- Holds the outer ring of a turntable's ball bearing down in its housing. Heights count from the ring's top face, up positive.
- Bearing: outer ring 37 mm outside; inner ring 28.8 mm outside, which turns and must not be touched.
- Housing: its top edge lies at -0.5 mm. It carries an outside thread M42 x 1 from there down to -5.6 mm, and its flange lies at -7.1 mm.
- Above: the floor of the turning part passes at +1.5 mm.
- Around: four screws on a radius of 25.5 mm, with 5.7 mm heads, are put in from above with this part in place, so stay within 45.3 mm diameter.
- Load: a tipping moment of 1.1 N m, about 30 N at one side of the ring.
- It must come off again for a new bearing. Indoor use, 1,000 a year.

The housing already carries a thread, so the simplest clamp is a ring nut. It is turned from 6061 bar, with bore, lip and thread cut from one side, and is 45 mm across and 6 mm high.

Its 1 mm lip has a 34 mm bore. It overlaps the outer ring by 1.5 mm and stays 2.6 mm clear of the inner one. Above the lip, 0.5 mm remains to the turning floor. Because the bearing stands 0.5 mm proud, the lip meets the ring before it can meet the housing.

The thread is 3.5 mm long, three and a half turns, which is ample for 30 N. Behind it a relief of 42.4 mm diameter and 1.5 mm length lets the threading tool run out.

Two 2 mm holes, 39 mm apart, take a pin spanner. They lie just outside the bearing ring, so the pins don't press on it.

The model, in FreeCAD:

```python
"""Upper retainer, lip up; z = 0 is its open lower end, 5 mm below the bearing ring's top face."""

import FreeCAD as App
import Part
from FreeCAD import Vector

EDGE = 0.3
HOUSING_BORE = 34
RETAINER_D, RETAINER_H, RETAINER_LIP = 45, 6, 1
RETAINER_THREAD = 42
THREAD_RUN_OUT = 1.5
RELIEF_D = 42.4
SPANNER_HOLE, SPANNER_HOLES = 2, [(-19.5, 0), (19.5, 0)]  # for a pin spanner

thread = Part.makeCylinder(RETAINER_THREAD / 2, RETAINER_H - RETAINER_LIP)
relief = Part.makeCylinder(
    RELIEF_D / 2,
    THREAD_RUN_OUT,
    Vector(0, 0, RETAINER_H - RETAINER_LIP - THREAD_RUN_OUT),
)

nut = Part.makeCylinder(RETAINER_D / 2, RETAINER_H)
nut = nut.makeChamfer(EDGE, [e for e in nut.Edges if isinstance(e.Curve, Part.Circle)])
nut = nut.cut(Part.makeCylinder(HOUSING_BORE / 2, RETAINER_H))
nut = nut.cut(thread).cut(relief)
for x, y in SPANNER_HOLES:
    nut = nut.cut(Part.makeCylinder(SPANNER_HOLE / 2, RETAINER_H, Vector(x, y, 0)))

result = nut.removeSplitter()
Part.show(result)
```
